Below the tail lamp of a small electric vehicle, a stick-on number plate of up to 55 × 100 mm needs a flat face that looks rearward and leans no more than 30° from upright. The carrier hangs under a lamp pod 74 mm wide, whose lower rear edge lies 108 mm behind the rear axle and 213 mm above it and whose underside slopes from there forward and down to 86 mm behind the axle and 148 mm above it, and sits over a domed wheel cover that is, in side view, an ellipse centred 12 mm ahead of the axle and 8 mm below, with half axes of 172 lengthwise and 216 upright. It carries little but its own weight, spray and the odd knock; 200 a year.

Two curved neighbours and one flat face make an awkward solid, and 200 a year won't pay for a mould. Printed in PA12 powder, the carrier can be cut exactly to the pod above and the dome below, with no draft.

The face is 58 mm wide and runs down and rearward at 29° from upright, inside the 30° limit. About 120 mm of it lies clear of the pod, so the plate fits with room at the ends.

Behind the face the part is hollow and open toward the cover. The face is about 4 mm thick and the sides and bottom about 3 mm, stiff enough for a knock without printing a solid block. A 3 mm web closes the top against the pod, which gives a broad surface for glue, so the face needs no screws under the plate.

CAD program (CadQuery, mm):

```python
"""Plate carrier. Carries the number plate under the lamp pod: z runs down its face, from a point inside the pod that lies 102 behind the rear axle and 218 above it; x runs to the right, y out of the face.
The side-view points below are measured rearward from the front axle and up from the ground; the rear axle lies at (950, 132)."""

import cadquery as cq

DOME_CENTRE, DOME_R, DOME_HIGH = (938, 124), 172, 216
DOME_PROFILE = [(0, 102), (62, 93, 14), (76, 79, 14), (122, 68, 14), (136, 55, 14), (DOME_R, 36, 26)]  # radius, half width
TAIL_POD = [(974, 300), (964, 392, 34), (990, 436, 34), (1058, 426, 20), (1058, 345, 20), (1036, 280)]
TAIL_W = 74
TAIL_BLADE = [(1052, 350), (1118, 230, 5), (1101, 219, 5), (1026, 300)]


def outline(points):
    """A sketch through (x, y) or (x, y, corner radius)."""
    corners = [p[:2] for p in points]
    sketch = cq.Sketch().polygon(corners + corners[:1])
    for x, y, *radius in points:
        if radius:
            sketch = sketch.reset().vertices(cq.selectors.NearestToPointSelector((x, y, 0))).fillet(radius[0])
    return sketch.reset()


FROM_DOME = cq.Plane(origin=(-DOME_CENTRE[0], 0, -DOME_CENTRE[1]), xDir=(1, 0, 0), normal=(0, -1, 0))
BLADE = cq.Plane(
    origin=FROM_DOME.toWorldCoords(TAIL_BLADE[0]),
    xDir=(0, 1, 0),
    normal=(TAIL_BLADE[1][0] - TAIL_BLADE[0][0], 0, TAIL_BLADE[1][1] - TAIL_BLADE[0][1]),
)

# The rear wheel's dome, about its own centre.
dome_half = DOME_PROFILE + [(r, -y, *corner) for r, y, *corner in reversed(DOME_PROFILE)]
dome_round = cq.Workplane("XY").placeSketch(outline(dome_half)).revolve(180, (0, 0, 0), (0, -1, 0))
dome_body = cq.Workplane(
    obj=dome_round.val().transformGeometry(
        cq.Matrix([[1, 0, 0, 0], [0, 1, 0, 0], [0, 0, DOME_HIGH / DOME_R, 0]])
    )
)

tail_pod = (
    cq.Workplane(FROM_DOME)
    .placeSketch(outline(TAIL_POD))
    .extrude(TAIL_W / 2, both=True)
    .faces("|Y")
    .edges()
    .filter(lambda e: e.Center().z > TAIL_POD[0][1] - DOME_CENTRE[1])
    .fillet(16)
)

pocket = (
    cq.Workplane(FROM_DOME)
    .polyline([(x - 5, z + 0.5) for x, z, *_ in TAIL_BLADE])
    .close()
    .extrude(TAIL_W / 2 - 11, both=True)
    .cut(tail_pod.translate(BLADE.zDir * 4))
)

carrier = (
    cq.Workplane(FROM_DOME)
    .placeSketch(outline(TAIL_BLADE))
    .extrude(TAIL_W / 2 - 8, both=True)
    .cut(pocket)
    .cut(tail_pod)
    .cut(dome_body)
)

result = cq.Workplane(obj=carrier.val().moved(cq.Location(BLADE).inverse))
```
